Four separate arms meet under the body of a quadcopter, and this part closes the joint from below. From the craft's centre, M3 screws rise at x = ±25, y = ±19.5 mm. Each passes through this part, one arm root and the bottom plate into a standoff.

The arm roots are 8 mm wide, run outward at 37.5° to the x axis and end 5.5 mm inboard of their screws. Each arm brings 18 N of upward thrust at 78.8 mm from its screw. On the ground the arms' undersides stand 3.15 mm above the floor, and neither this part nor its screws may touch down. The craft lands on concrete and wet grass. Sheet is cut in-house, without extraction for conductive dust. Yearly need: 3,000.

Four loose washers would hold the screws but would not tie the arm roots to each other, so I make one plate across all four. It has 3.15 mm of height to live in. At 2 mm thick it leaves 1.15 mm to the floor, provided that the screw heads are sunk. The countersinks are 6 mm across and 1.4 mm deep, which leaves 0.6 mm of straight hole below them.

Phenolic laminate suits the shop's dust limit, and routing gives outline and windows in one set-up with the countersunk side up. The corners are rounded at 4.3 mm about the screws, and the whole is about 58 × 46 mm. Four triangular windows take out weight and leave bands that run from corner to corner.

The part in build123d (millimetres):

```python
"""Centre brace. Countersunk side up; it is fitted the other way round."""

from math import atan2, cos, tan
from build123d import *

MID_POST = (25, 19.5)
CORNERS = [(-1, 1), (1, 1), (1, -1), (-1, -1)]  # front left, front right, rear right, rear left
SIDES = (-1, 1)
M3_CLEAR = 3.2
SINK_D = 6  # DIN 7991 M3 head
WINDOW_R = 0.8
BRACE_T = 2
WAIST_WINDOW = [(7.2, 0, 1), (20.2, -10.6, WINDOW_R), (19.2, 0, 40), (20.2, 10.6, WINDOW_R)]
BRACE_OUTLINE = [(0, -17.2, 100), (31.6, -25, 4.3), (22.3, 0, 40), (31.6, 25, 4.3), (0, 17.2, 100)]
BRACE_END_WINDOW = [(0, 5.2, 1), (11, 13.6, WINDOW_R), (-11, 13.6, WINDOW_R)]


def outline(corners, grow=0.0):
    """The face inside anticlockwise corners (x, y, radius), offset outward by grow."""
    points, bends = [Vector(x, y) for x, y, _ in corners], []
    for k, (point, (_, _, radius)) in enumerate(zip(points, corners)):
        into, out = (point - points[k - 1]).normalized(), (points[(k + 1) % len(points)] - point).normalized()
        turn = atan2(into.cross(out).Z, into.dot(out))
        outward = (into + out).normalized().cross(Vector(0, 0, 1))
        apex, way = point + outward * (grow / cos(turn / 2)), 1 if turn > 0 else -1
        radius = radius + way * grow if radius else 0
        reach, rise = radius * tan(abs(turn) / 2), radius * (1 / cos(turn / 2) - 1)
        bends.append((apex - into * reach, apex - outward * (way * rise), apex + out * reach, radius))
    edges = []
    for before, (start, middle, end, radius) in zip(bends[-1:] + bends, bends):
        edges.append(Edge.make_line(before[2], start))
        if radius:
            edges.append(Edge.make_three_point_arc(start, middle, end))
    return Face(Wire(edges))


def both_halves(right):
    return right + [(-x, y, r) for x, y, r in reversed(right) if x]


def flipped(corners, sx=1, sy=1):
    return [(sx * x, sy * y, r) for x, y, r in corners][::sx * sy]


def four(x, y, middle=0):
    return [(sx * x, middle + sy * y) for sx, sy in CORNERS]


with BuildPart() as brace:
    with BuildSketch():
        add(outline(both_halves(BRACE_OUTLINE)))
        for side in SIDES:
            add(outline(flipped(WAIST_WINDOW, side)), mode=Mode.SUBTRACT)
            add(outline(flipped(BRACE_END_WINDOW, 1, side)), mode=Mode.SUBTRACT)
    extrude(amount=BRACE_T)
    with Locations(*[(x, y, BRACE_T) for x, y in four(*MID_POST)]):
        CounterSinkHole(M3_CLEAR / 2, SINK_D / 2, counter_sink_angle=90)

result = brace.part
```
